We need the left side of a radio-controlled truck's tube cage, 20,000 a year. It joins the cross members into a chassis and carries a side panel.

Datum: x back from the front axle, z up from the ground, y out from the mid-plane.

Neighbours end in flat seats that take M3 screws along y. Seats at x/z/y, in mm: -30/151/24.5, 3/161/52.3 (the hood pivots here, with 0.2 mm of play to the cage), 46/166.5/74.5, 62/114/56, 103/163/83.5, 170/220/59.5, 269/227/60.5, 282/162/77.5, 318/163/64.5, 380/168/42.5, 382/139/42.5.

A screwdriver must also pass along y at 266/162. The panel's inner face lies at y 90.5, with M2.5 screws at x/z 108/155, 254/155.5, 100/107.5 and 219/105.

In a roll-over the roof rail, between x 170 and 269, takes 71 N at any point. Expect mud, water and knocks. It should look like a welded tube frame.

Eleven seats at different depths, and the look of tubes, suggest one moulding rather than bent and joined rod. I use glass-filled nylon, PA6-GF30, and let the parting follow the tube centres. The mould opens along y, so every screw hole lies in its direction.

The main tube is a solid 6.4 mm bar. Braces are 5.4 to 6 mm, because thicker solid bars sink more. The roof rail is 6.2 mm: simply supported over 99 mm, 71 N gives 71 x 99 / 4 / 23.4 = 75 MPa. That is below the roughly 100 MPa at which this nylon breaks when moist, and the pillars' stiffness helps.

Each joint is a boss 8.4 mm across and 7 mm long, faced flat on both sides, with a 3.3 mm hole. The heads sink 1.5 mm into a 6.2 mm recess. The boss at 266/162 is the screwdriver's passage. Four bosses with 2 mm pilot holes reach out to the panel, and thin gussets fill the corners behind it.

At -30/151, 3/161 and 62/114 the bar runs at 50 to 55 degrees to the screw, so the head's recess alone would cut it to a neck about 2.7, 2 and 2.5 mm thick, which a knock can snap. Each of these joints therefore has a gusset 4 mm thick on the bar's inner side, from the boss to 11 or 12 mm behind the screw. That makes the necks about 5 mm deep. The gussets stop 0.5 mm short of the seats, to clear the neighbours, and are narrower than the bar, so the mould still opens along y.

CAD program (FreeCAD, mm):

```python
"""Cage side left. Y runs to the truck's right, so the brief's y is negative here."""

import math
import FreeCAD as App
import Part
from FreeCAD import Vector

X, Y = Vector(1, 0, 0), Vector(0, 1, 0)
PLAY = 0.2
CLEAR = 3.3
SMALL_PILOT = 2
TUBE, BRACE, SEAT, HEAD_SEAT = 6.4, 6, 3.5, 2  # solid tubes of 7 would sink
NOSE, HOOD_BEND, COWL = Vector(-30, -28, 151), Vector(22, -74, 168), Vector(103, -87, 163)
DOOR, WAIST = Vector(146, -87, 156), Vector(266, -87, 162)
BROW = Vector(170, -63, 220)
CROWN = Vector(212, -63, 226.5)
NAPE = Vector(269, -64, 227)
TAIL = Vector(355, -55, 164)
HOOP = Vector(380, -46, 168)
HEEL = Vector(382, -46, 139)
SILL_FRONT = Vector(95, -87, 95)
SILL_REAR = Vector(222, -87, 93)
HINGE, TOWER, DECK = Vector(3, -56, 161), Vector(46, -78, 166.5), Vector(318, -68, 163)
BULKHEAD = Vector(282, -81, WAIST.z)
PANEL_Y, PANEL_SCREWS = -90.5, [(108, 155), (254, 155.5), (100, 107.5), (219, 105)]
RAIL_Y = -52.5
TRAY_SCREWS = [Vector(62, RAIL_Y, 114), Vector(88, RAIL_Y, 101)]
KICK = TRAY_SCREWS[0] - Y * 2 * SEAT  # where the sill runs forward to the seat at 62/114


def rod(d, spot, start, end):
    """A rod along Y, from start to end as measured from the spot."""
    return Part.makeCylinder(d / 2, abs(end - start), spot + Y * start, Y * (end - start))


def tube(d, *points, bend=8):
    """A round bar along the points, its corners bent to the radius."""
    edges, start = [], points[0]
    for before, corner, after in zip(points, points[1:], points[2:]):
        way_in, way_out = (corner - before).normalize(), (after - corner).normalize()
        half = way_in.getAngle(way_out) / 2
        reach = bend * math.tan(half)
        arc_start, arc_end = corner - way_in * reach, corner + way_out * reach
        arc_middle = corner + (way_out - way_in).normalize() * (bend / math.cos(half) - bend)
        edges.append(Part.LineSegment(start, arc_start).toShape())
        edges.append(Part.Arc(arc_start, arc_middle, arc_end).toShape())
        start = arc_end
    edges.append(Part.LineSegment(start, points[-1]).toShape())
    path = Part.Wire(edges)
    section = Part.Wire(Part.makeCircle(d / 2, points[0], points[1] - points[0]))
    return path.makePipeShell([section], True, False)


def neck_gusset(spot, way):
    """A gusset 4 thick on the inner side of a slanting bar, where the screw's recess cuts into it."""
    level = Vector(way.x, 0, way.z)
    corners = [(0, 3), (6, 3), (16, 16 * way.y / level.Length), (0, 0)]  # along the bar, inward; the tip ends inside the bar
    along = level / level.Length
    normal = along.cross(Y)
    points = [spot + along * x + Y * y - normal * 2 for x, y in corners]
    return Part.Face(Part.makePolygon(points + points[:1])).extrude(normal * 4)


def nodes(body, *spots):
    """Screw bosses across a tube frame, spot-faced on both sides."""
    for spot in spots:
        body = body.fuse(rod(8.4, spot, -SEAT, SEAT))
    for spot in spots:
        body = body.cut(rod(6.2, spot, -HEAD_SEAT, -HEAD_SEAT - 8))
        body = body.cut(rod(8.8, spot, SEAT, SEAT + 8))
        body = body.cut(rod(CLEAR, spot, -SEAT, SEAT))
    return body


cage = (
    tube(TUBE, NOSE, HOOD_BEND, COWL, DOOR, WAIST, TAIL, HOOP, bend=20)
    .fuse(tube(BRACE, COWL, BROW))
    .fuse(tube(TUBE - PLAY, BROW, CROWN, NAPE, bend=150))
    .fuse(tube(BRACE, COWL, SILL_FRONT, SILL_REAR, WAIST, bend=10))
    .fuse(tube(BRACE - 0.6, KICK, SILL_FRONT + Vector(1, 0, 0.1), SILL_FRONT + X * 14, bend=14))
)
for a, b in ((DOOR, BROW), (WAIST, NAPE), (NAPE, TAIL), (TAIL, HEEL), (DOOR, Vector(187, -87, 93.5))):
    cage = cage.fuse(tube(BRACE - PLAY, a, b))

# gussets under the side panel
for corner in (
    [(103, 163), (119, 160), (101, 145)],
    [(266, 162), (243, 161), (255, 146)],
    [(96, 97), (112, 95), (97, 118)],
    [(220, 94), (205, 94), (216, 107), (233, 112)],
):
    points = [Vector(x, PANEL_Y + 2, z) for x, z in corner]
    cage = cage.fuse(Part.Face(Part.makePolygon(points + points[:1])).extrude(Y * 3))

panel_spots = [Vector(x, PANEL_Y, z) for x, z in PANEL_SCREWS]
for spot in panel_spots:
    cage = cage.fuse(rod(5.6, spot, 0, 6))
for spot in panel_spots:
    cage = cage.cut(rod(SMALL_PILOT, spot, 0, 7))

# gussets at the three screws that the bar crosses at a slant
for spot, way in ((NOSE, HOOD_BEND - NOSE), (HINGE, HOOD_BEND - NOSE), (KICK, SILL_FRONT - KICK)):
    cage = cage.fuse(neck_gusset(spot, way))

result = nodes(cage, NOSE, HINGE, TOWER, COWL, WAIST, BULKHEAD, BROW, NAPE, DECK, HOOP, HEEL, KICK).removeSplitter()
Part.show(result)
```
